A hopper for loose plastic parts stands on a hollow pedestal, closed on four sides, that is made of two of these pieces, 20 a year. Heights are from the stand below: a foot frame 228 x 366 mm and 5 mm thick fits inside at the bottom, a vibrator's shelf 228 mm long is welded between the two long sides with its top at 352 mm, and the hopper's base, 366 mm wide, rests at 430 mm. The bin above keeps that width up to 505 mm and then flares outward; it should be held sideways, but it overhangs one long side by 185 mm. The base is screwed to a ledge welded inside each short side, with its top at 430 mm, and the foot frame is screwed to the stand. Hopper and parts weigh about 40 kg, centred 96 mm off the pedestal's middle, and a shaking bowl passes 5.5 mm from the other long side.

The load is small: even if one long side took all 400 N, on 350 mm of 2 mm wall, that would be 0.6 MPa. Its line falls 96 mm off the middle, inside the 116 mm to the edge, so the weight alone doesn't tip the pedestal. But a hand on the bin's far end, 185 mm past that edge, would do so with 400 x 20 / 185 = 43 N, so the screws in the ledges and the foot frame are needed. What counts is a stiff, closed box that is easy to make.

Each half is a U of 2 mm stainless steel 304, 232 mm wide and 185.5 mm deep, with two bends of 8 mm inside radius. Two alike meet in the middle of the long sides. A single sheet folded into a closed box would be hard to get off the press brake.

The long sides end at 430 mm and carry the hopper's base, so the bin can pass over one of them. The short side goes on to 502 mm and holds the bin between the halves. It stops 3 mm below the flare. Its upper part is 12 mm narrower at each end, which clears the bends.

The short sides stand 2 x 185.5 - 2 x 2 = 367 mm apart inside, which gives the base and the bin 0.5 mm at each side. Halves 185 mm deep would leave 366 mm, just the width of the base and the bin, with no play for paint or for an error in the folds. The welds of the foot frame and the ledges bridge the 0.5 mm, so that the ledges' threads stay in line with the base's holes.

The model, in CadQuery:

```python
"""Pedestal half."""

import cadquery as cq

SHEET = 2
PEDESTAL_L, PEDESTAL_H, PEDESTAL_R = 232, 430, 8
BIN_FOOT_W, BIN_WAIST = 366, 505
BIN_PLAY = 0.5  # at each side, for paint and errors in the folds


def make_pedestal_half():
    """The half toward -y, about the pedestal's middle; its side rises to cradle the bin."""
    y, bend = BIN_FOOT_W / 2 + BIN_PLAY + SHEET, PEDESTAL_R + SHEET + 2
    height = BIN_WAIST - 3
    inside = (
        cq.Workplane("XY")
        .center(0, -(y - SHEET) / 2)
        .rect(PEDESTAL_L - 2 * SHEET, y - SHEET)
        .extrude(height)
        .edges("|Z and <Y")
        .fillet(PEDESTAL_R)
    )
    corners = (
        cq.Workplane("XY", origin=(0, -y / 2, PEDESTAL_H))
        .pushPoints([(s * (PEDESTAL_L - bend) / 2, 0) for s in (-1, 1)])
        .rect(bend, y)
        .extrude(BIN_WAIST - PEDESTAL_H)
    )
    return (
        cq.Workplane("XY")
        .center(0, -y / 2)
        .rect(PEDESTAL_L, y)
        .extrude(height)
        .edges("|Z and <Y")
        .fillet(PEDESTAL_R + SHEET)
        .cut(inside)
        .cut(corners)
    )


result = make_pedestal_half()
```
